One terminal of a vacuum switch, 5,000 a year, this piece carries 1,200 A from a split clamp to a contact and takes 2,000 N of contact force back into the clamp. From its outer end as datum, the clamp, 23.5 mm in bore, covers the first 45 mm and sits against a shoulder there, and an M10 bolt is tightened into the end to 30 Nm. A steel end plate with a 26 mm bore has its outer face at 65 mm and must be sealed there, while a 2 mm disc of 22 mm bore seats at 139.8 mm, followed by the contact with a socket 22 mm wide and 3 mm deep; all are brazed in vacuum.

Current and vacuum brazing both call for oxygen-free copper, and a row of round steps calls for a lathe.

The outer 45 mm is 23.5 mm round for the clamp. A 31 mm collar follows, up to 65 mm. Its outer shoulder takes the contact force at about 2,000 / 273 = 7 MPa, and its inner one lies on the end plate, where air pressure helps to hold the braze shut. The neck is 25.9 mm and the final spigot 21.9 mm, each 0.1 mm under its bore for filler. The spigot is 5 mm long, to pass the disc and fill the contact's socket.

The M10 thread is 30 mm deep, three diameters, because the copper is soft after brazing. Round it 355 mm² is left, or 3.4 A/mm², the highest current density in the stem. The hole is drilled to 36 mm, so the tap has room to run out.

CAD program (CadQuery, mm):

```python
"""Fixed stem."""

import cadquery as cq

BRAZE_GAP = 0.1  # on the diameter, off the shaft
EDGE = 0.5  # broken edges
CERAMIC_H = 75
FLANGE_T = 1.2
RIM_T = 1.6
CUP_H = 9.4
WASHER_T = 0.1
FIXED_D, FIXED_OUT = 23.5, 45
COLLAR_D, COLLAR_H = 31, 20
MOVING_OUT = 56
NECK_D = 26
SPIGOT_D = 22
FIXED_THREAD, FIXED_PITCH = 10, 1.5  # ISO 261 M10 for the terminal bolt
THREAD_DEPTH, DRILL_DEPTH = 30, 36
CONTACT_T = 10
SOCKET_DEPTH = 3
BACKING_T = 2
SEAL_Z = MOVING_OUT + RIM_T + CUP_H
CERAMIC_Z = SEAL_Z + WASHER_T
MIDDLE_Z = CERAMIC_Z + CERAMIC_H + WASHER_T + FLANGE_T / 2
TOP_Z = 2 * MIDDLE_Z - MOVING_OUT
HEIGHT = TOP_Z + COLLAR_H + FIXED_OUT
BACKING_Z = MIDDLE_Z - CONTACT_T - BACKING_T
SPIGOT_H = BACKING_T + SOCKET_DEPTH
FIXED_NECK_END = HEIGHT - 2 * MIDDLE_Z + BACKING_Z
FIXED_STEPS = [(FIXED_D, FIXED_OUT), (COLLAR_D, FIXED_OUT + COLLAR_H),
               (NECK_D - BRAZE_GAP, FIXED_NECK_END), (SPIGOT_D - BRAZE_GAP, FIXED_NECK_END + SPIGOT_H)]
steps = FIXED_STEPS
thread = FIXED_THREAD
pitch = FIXED_PITCH

rod = cq.Workplane("XY")
start = 0
for diameter, end in steps:
    rod = rod.union(
        cq.Workplane("XY", origin=(0, 0, start)).circle(diameter / 2).extrude(end - start)
    )
    start = end

# lower rim of the collar, then both ends of the rod
rod = rod.edges("%CIRCLE").edges(cq.selectors.RadiusNthSelector(-1)).edges("<Z").chamfer(EDGE)
rod = rod.faces("<Z or >Z").edges().chamfer(EDGE)

result = (
    rod.faces("<Z").workplane()
    .cskHole(thread, thread + 2 * EDGE, 90, depth=THREAD_DEPTH)
    .faces("<Z").workplane()
    .hole(thread - pitch, DRILL_DEPTH)
)
```
